This is the floor plate of a heavy-lift drone's ring frame; it ties six hollow posts together and carries the electronics, and 100 a year are needed. Measured from its centre, the posts stand every 60°, each 53 × 55 mm between radii 146 and 199, with M4 threads at radii 150 and 195, 23.5 mm to either side, and leads dropping through two of them at radius 178; midway between posts a 0.8 mm web stands at radius 163 on a 30 mm tenon, with modules up to 34 mm wide inside it and, at the nose, a controller 64 mm across and 42 mm deep centred at radius 125. A hard landing pulls two opposite posts apart with 2.2 kN, the plate must pass a 412 mm hatch, and damp air reaches it.

The plate has to hold the posts in a circle and offer floor only where modules lie. I cut it from 1.5 mm 6061-T6 by laser and anodise it against damp.

Six spokes, 9 mm wide, join opposite posts through the centre. If one pair takes the whole landing pull, it sees 2,200 / (9 × 1.5) = 163 MPa against a yield of 276. Without spokes that pull would bend the rim.

The rim runs from 124 to 170 mm, which takes a 34 mm module inside the web. At the nose it starts at 104, the controller's inner edge. Slots of 1.2 × 30.3 mm take the tenons.

Each post has a pad 1.5 mm larger all round, with 4.5 mm screw holes and a 32 × 36 window; at two posts it passes the leads. The pads' corners lie on a 404 mm circle, so the plate clears the hatch by 4 mm a side.

The model, in CadQuery:

```python
"""Deck. The frame's floor: its spokes keep the ring round, its rim carries the modules."""

import math
import cadquery as cq

ARMS = 6
PORT_R = (150, 195)
PORT_Y = 23.5
PORT_D = 8
NODE_R = (PORT_R[0] - PORT_D / 2, PORT_R[1] + PORT_D / 2)
NODE_W = 2 * PORT_Y + PORT_D
DECK_T = 1.5
NODE_MID = sum(PORT_R) / 2
WEB_R = 163
TENON = 30
GROOVE_W = 1.2
DECK_EDGES = (124, 170)
DECK_NOSE = 104
SPOKE_W = 9
PAD_RIM = 1.5
PAD_WINDOW = (32, 36)
CLEAR = {3: 3.4, 4: 4.5, 5: 5.5}
RAYS = [cq.Location(cq.Vector(0, 0, 0), cq.Vector(0, 0, 1), k * 360 / ARMS) for k in range(ARMS)]
BAYS = [(k + 0.5) * 360 / ARMS for k in range(ARMS)]
PORTS = [(r, y) for r in PORT_R for y in (PORT_Y, -PORT_Y)]
FRAME_BOLTS = [(ray * cq.Location(cq.Vector(*port))).toTuple()[0][:2] for ray in RAYS for port in PORTS]


def frame_plate(edge):
    """The plate's outline: a hexagon with a pad for each post."""
    pads = (
        cq.Workplane("XY")
        .polarArray(NODE_MID, 0, 360, ARMS)
        .rect(NODE_R[1] - NODE_R[0] + 2 * PAD_RIM, NODE_W + 2 * PAD_RIM)
        .extrude(DECK_T)
        .edges("|Z")
        .fillet(PORT_D / 2 + PAD_RIM)
    )
    return (
        cq.Workplane("XY")
        .polygon(ARMS, 2 * edge / math.cos(math.pi / ARMS))
        .extrude(DECK_T)
        .union(pads)
        .edges("|Z")
        .filter(lambda e: edge < math.hypot(e.Center().x, e.Center().y) < NODE_R[1] - 4)
        .fillet(3)
    )


deck = frame_plate(DECK_EDGES[1])

for k, bay in enumerate(BAYS):
    depth = (DECK_NOSE if k == 4 else DECK_EDGES[0]) - SPOKE_W
    half = depth * math.tan(math.pi / ARMS)
    window = (
        cq.Workplane("XY")
        .polyline([(SPOKE_W, 0), (SPOKE_W + depth, -half), (SPOKE_W + depth, half)])
        .close()
        .extrude(DECK_T)
        .edges("|Z")
        .fillet(6)
        .rotate((0, 0, 0), (0, 0, 1), bay)
    )
    deck = deck.cut(window)

bolt_holes = cq.Workplane("XY").pushPoints(FRAME_BOLTS).circle(CLEAR[4] / 2).extrude(DECK_T)
grooves = (
    cq.Workplane("XY")
    .polarArray(WEB_R, 180 / ARMS, 360, ARMS)
    .rect(GROOVE_W, TENON + 0.3)
    .extrude(DECK_T)
)
pad_windows = (
    cq.Workplane("XY")
    .polarArray(NODE_MID, 0, 360, ARMS)
    .rect(*PAD_WINDOW)
    .extrude(DECK_T)
    .edges("|Z")
    .fillet(8)
)

result = deck.cut(bolt_holes).cut(grooves).cut(pad_windows)
```
